Design the fixed half of a shaft passage for a Roots vacuum pump, 1200 a year. It stops bearing oil from reaching the gas.

All stations run outward from the chamber wall. The cast-iron bearing plate has a bore of 62 mm up to 19.5, then a room of 66. Below the shaft a drain slot, 12 wide, opens into the bore from 14.5 outward. Rotor faces pass as near as 0.11 mm to the wall.

A sleeve turns inside at 2900 rpm. It is 44.6 across up to 17, then 50 up to 26.6, where a thrower of 63 begins. Its two piston rings, 45 × 2 mm when closed, lie between 1.5 and 7.9; they must stand still and seal against your part. The sleeve slides in from outside with its rings already on, and nobody can reach them. Loose, they hang out to a radius of 24.9. Oil also runs down the room's inner wall.

Assembly decides the bore. The loose rings stay within a circle of 49.8 mm, so they pass the labyrinth land of 50.4 and enter a cone that starts at 52. At about 30° to the axis it closes them into the 45 bore, with no tool.

The land runs 0.2 from the sleeve. Inside it a groove of 56, from 14.5 to 19.5, catches oil flung off the sleeve's edge at 17. A 4 mm hole at the bottom drains it into the plate's slot. Outside, a gutter of 55 behind a lip of 58 leads oil from the wall round the labyrinth's mouth.

The bush is turned from continuous-cast iron bar. Iron expands with the iron plate, so the 0.06 press fit holds when warm. A collar of 65.5 stops it on the plate's shoulder, with its inner end 0.2 behind the chamber wall, where the rotor cannot touch it.

CAD program (OpenSCAD, mm):

```openscad
// Labyrinth bush. The piston rings spring out against its bore and stand still. It is pressed in with its drain hole down.

$fn = 180;
eps = 0.01;

BREAK = 0.5;
LEAD_IN = 2;
SEAL_BORE = 62;
SEAL_SHOULDER = 19.5;
SEAL_LAND = 26;
THROWER_ROOM = 66;
RING_D = 45;
RING_LAND = 8.5;
RING_MOUTH = 52;
CATCH_AT = 17;
CATCH_W = 5;
CATCH_D = 56;
CATCH_DRAIN = 4;
LABYRINTH_R = 25;
LABYRINTH_GAP = 0.2;
LABYRINTH_FIT = 0.06;
GUTTER_AT = 22.5;
GUTTER_W = 2;
GUTTER_D = 55;
DRIP_LIP_D = 58;

fit = (SEAL_BORE + LABYRINTH_FIT) / 2;
collar = (THROWER_ROOM - BREAK) / 2;
land = LABYRINTH_R + LABYRINTH_GAP;
z0 = CATCH_AT - CATCH_W / 2;
z1 = CATCH_AT + CATCH_W / 2;

bores = [
    [RING_D / 2, LABYRINTH_GAP],
    [RING_D / 2, RING_LAND],
    [RING_MOUTH / 2, z0],
    [CATCH_D / 2, z0],
    [CATCH_D / 2, z1],
    [land, z1],
    [land, SEAL_LAND - BREAK],
    [land + BREAK, SEAL_LAND]
];
gutter = [
    [DRIP_LIP_D / 2, SEAL_LAND],
    [DRIP_LIP_D / 2, GUTTER_AT + GUTTER_W],
    [GUTTER_D / 2, GUTTER_AT + GUTTER_W],
    [GUTTER_D / 2, GUTTER_AT]
];
outside = [
    [collar, GUTTER_AT],
    [collar, SEAL_SHOULDER],
    [fit, SEAL_SHOULDER],
    [fit, LEAD_IN],
    [fit - BREAK, LABYRINTH_GAP]
];

module bush_drain() {
    translate([0, -(fit - CATCH_DRAIN), CATCH_AT])
        rotate([90, 0, 0])
            cylinder(d = CATCH_DRAIN, h = CATCH_DRAIN + eps);
}

difference() {
    rotate_extrude()
        polygon(concat(bores, gutter, outside));
    bush_drain();
}
```
